A spring-loaded pin locks a swinging column. Your piece closes the pin's housing from behind, holds the spring and guides the pin's tail. Datum: the rear face of the housing, where an M12 × 1 thread runs 9 mm deep.

The pin's 9.94 mm body has its shoulder 14 mm inside the datum when locked. Its tail is 5 mm in diameter and leads out to a 13 mm knob. When the pin is home, the knob's face must rest on your piece 23 mm outside the datum. Pulled back 7 mm, the pin must come to a firm stop. The spring is 7.6 mm outside, sits on the shoulder and must be 33 mm long when locked; it then pushes with 13 N, and with 20 N when pulled. Expect hard tugs of 200 N. Ethanol wipes. 100 a year.

One turned piece can be plug, spring housing and both stops. I start from 17 mm hexagon bar in 316L, so that a spanner fits the 6 mm head. The M12 × 1 stud is 7 mm long. Its end is the stop for the pin's shoulder, which starts 14 mm deep and so travels exactly 7 mm.

An 8.3 mm bore gives the spring 0.7 mm of freedom, and the stud's end still overlaps the 9.94 mm pin. The bore ends 19 mm outside the datum, which makes the spring 33 mm long. Beyond it a 4 mm end wall, drilled 5.2 mm, guides the tail and gives the knob its rest at 23 mm.

A 200 N tug presses the pin's shoulder on 23.5 mm² of the stud's end, at 8.5 MPa, and the thread passes it to the housing. The barrel is 13 mm, flush with the knob.

CAD program (build123d, mm):

```python
"""Lock gland."""

from build123d import *

GLAND_HEX_L = 6
GLAND_L = 23
KNOB_D = 13
GLAND_STUD = 7
GLAND_BORE = 8.3
GLAND_END = 4
PIN_STEM = 5
EDGE = 0.5
PORT_D = 12
PORT_PITCH = 1
HEX_AF = 17
HEX_D = 19
CUT = Mode.SUBTRACT


class Round(BasePartObject):
    """A cylinder or ring of diameter d on the z axis, from z0 up to z1."""

    def __init__(self, d, z0, z1, bore=0, mode=Mode.ADD):
        with BuildPart() as p:
            with BuildSketch(Plane.XY.offset(z0)):
                Circle(d / 2)
                if bore:
                    Circle(bore / 2, mode=CUT)
            extrude(amount=z1 - z0)
        super().__init__(p.part, mode=mode)


def rims(p, d, *heights):
    """The round edges of diameter d at these heights."""
    return [e for e in p.edges().filter_by(GeomType.CIRCLE) if abs(2 * e.radius - d) < 0.001 and any(abs(e.arc_center.Z - z) < 0.001 for z in heights)]


def fitting(stud, hexagon):
    """A hexagon on z = 0 with an M12 x 1 stud and its relief below."""
    with BuildPart() as p:
        with BuildSketch():
            RegularPolygon(HEX_AF / 2, 6, major_radius=False)
            Circle(HEX_D / 2, mode=Mode.INTERSECT)
        extrude(amount=hexagon)
        Round(PORT_D, -stud, 0)
        Round(PORT_D, -2 * PORT_PITCH, 0, PORT_D - 1.4 * PORT_PITCH, CUT)
        chamfer(rims(p, PORT_D, -stud), 0.7)
    return p.part


with BuildPart() as p:
    add(fitting(GLAND_STUD, GLAND_HEX_L))
    Round(KNOB_D, GLAND_HEX_L, GLAND_L)
    chamfer(rims(p, KNOB_D, GLAND_L), EDGE)
    Round(GLAND_BORE, -GLAND_STUD, GLAND_L - GLAND_END, mode=CUT)
    Hole((PIN_STEM + 0.2) / 2)

result = p.part
```
